The yoke is the front frame of an underwater gripper. It guides the nut that works the jaws and carries the jaws' pivot. Zero is the flat face it bolts to, 61 mm across, with six M3 screws on a 54 mm circle.

On the axis ahead of that face:
- Lead screw: 14 mm land to 7, then M8, then a plain 5.94 mm tip ending at 61.9 that needs support.
- Nut: 14 long, 24 wide, 26.2 high, with 3 mm chamfers. Its centre moves from 23.2 to 49.4; the yoke stops it at both ends and keeps it from turning.
- An 8 mm sleeve stands on the nut's top and bottom, outward to links whose inner faces are 38.4 apart.
- Jaw pivot: 8 mm shoulder screw at 83, 40 mm under its head, through both jaws, which are 26 thick and swing out sideways.

Loads: 790 N from the nut, 50 N across at 157. Sea water and mud; 120 a year.

The yoke needs a round flange, open sides for the jaws and slots above and below. It starts as 6061 bar, turned to 61 mm and bored, and is then milled from four sides.

Ahead of the 6 mm flange the body is 30 wide and 38 high, so the links pass with 0.2 mm each side. With a washer it suits the 40 mm pivot screw. A cross window, 26.4 high, leaves two cheeks of 5.8 mm. They guide the nut with 0.1 mm above and below and stop it turning. The window's ends, at 16.2 and 56.4, are the nut's stops.

A 5.5 mm bridge closes the window in front and steadies the screw's tip in a 6.1 mm hole. Beyond it the yoke is open for the jaws.

Slots 12 mm wide let the sleeves travel and mud fall out. Beside a slot each cheek keeps 18 × 5.8 = 104 mm², so the nut's 790 N gives under 4 MPa. At the pivot it presses the two 8 mm holes with 790 / 93 = 8.5 MPa.

CAD program (build123d, mm):

```python
"""Jaw yoke. z runs along the arm toward the jaws, and y is the yoke's height; the face it bolts to, the brief's zero, lies at z = 421."""

import math
from build123d import *

CLEARANCE = {2.5: 2.9, 3: 3.4, 4: 4.5, 5: 5.5, 6: 6.6, 8: 9, 10: 11}
SPIGOT_L = 9
SMALL_STACK = dict(bearing=(12, 21, 5), seal=(14, 24, 5), backing=(17, 24, 1.5), first=8, between=3, length=28, clip=(11.5, 1))  # 71801
FRONT_D = 61
BARREL_PCD = 54
BARREL_END = 402
YOKE_T, YOKE_W, YOKE_H, YOKE_GAP, YOKE_SLOT, YOKE_NOSE_R, BRIDGE = 6, 30, 38, 26.4, 12, 12, 5.5
JAW_PIVOT = 504
JAW_OPEN = 32
JAW_PIN = 8
HEEL = (-3, 37)
LINK_L = 48
SCREW_TIP = 6
NUT_L = 14
DOWN = Rot(180, 0, 0)
ABOVE = (Align.CENTER, Align.CENTER, Align.MIN)
FRONT_START = BARREL_END - SPIGOT_L
YOKE_START = FRONT_START + SMALL_STACK["length"]


def heel_at(angle):
    """The heel pin of a jaw that is open by this angle, from the pivot: along the arm, across it."""
    return tuple(Vector(HEEL).rotate(Axis.Z, angle))[:2]


def nut_at(angle):
    """The nut's place along the arm for jaws that are open by this angle."""
    along, across = heel_at(angle)
    return JAW_PIVOT + along - math.sqrt(LINK_L**2 - across**2)


NUT_WAY = (round(nut_at(JAW_OPEN) - NUT_L / 2, 1), round(nut_at(0) + NUT_L / 2, 1))


def circle(pcd, count, z, start=0):
    return [Rot(0, 0, start + 360 * k / count) * Pos(pcd / 2, 0, z) for k in range(count)]


def radial(d, z, angle=0):
    return Rot(0, 0, angle) * Pos(d / 2, 0, z) * Rot(0, 90, 0)


def rod(d, top, bottom):
    return Solid.make_cylinder(d / 2, top - bottom, Plane.XY.offset(bottom))


class PlainHole(BasePartObject):
    """A hole that runs down from its place."""

    def __init__(self, d, depth):
        super().__init__(rod(d, 0, -depth), mode=Mode.SUBTRACT)


flange, (back, front) = YOKE_START + YOKE_T, NUT_WAY
with BuildPart() as yoke:
    with BuildSketch(Plane.XZ):
        Polygon((-YOKE_W / 2, flange), (YOKE_W / 2, flange), (YOKE_W / 2, front + BRIDGE), (YOKE_NOSE_R, JAW_PIVOT), (-YOKE_NOSE_R, JAW_PIVOT), (-YOKE_W / 2, front + BRIDGE), align=None)
        with Locations((0, JAW_PIVOT)):
            Circle(YOKE_NOSE_R)
        with Locations((0, (back + front) / 2)):
            RectangleRounded(YOKE_SLOT, front - back - 1, 4.5, mode=Mode.SUBTRACT)
    extrude(amount=YOKE_H / 2, both=True)
    with BuildSketch(Plane.YZ):
        with Locations((0, (back + front) / 2), (0, front + BRIDGE + (front - back) / 2)):
            RectangleRounded(YOKE_GAP, front - back, 3.2)
    extrude(amount=YOKE_W, both=True, mode=Mode.SUBTRACT)
    with Locations((0, 0, YOKE_START)):
        Cylinder(FRONT_D / 2, YOKE_T, align=ABOVE)
    with Locations(Pos(0, 0, YOKE_START) * DOWN):
        PlainHole(15, back - YOKE_START + 2)
    with Locations((0, 0, front + BRIDGE)):
        PlainHole(SCREW_TIP + 0.1, BRIDGE + 1)
    with Locations(circle(BARREL_PCD, 6, flange)):
        PlainHole(CLEARANCE[3], YOKE_T)
    with Locations(radial(YOKE_H, JAW_PIVOT, 90)):
        PlainHole(JAW_PIN + 0.05, YOKE_H)

result = yoke.part
```
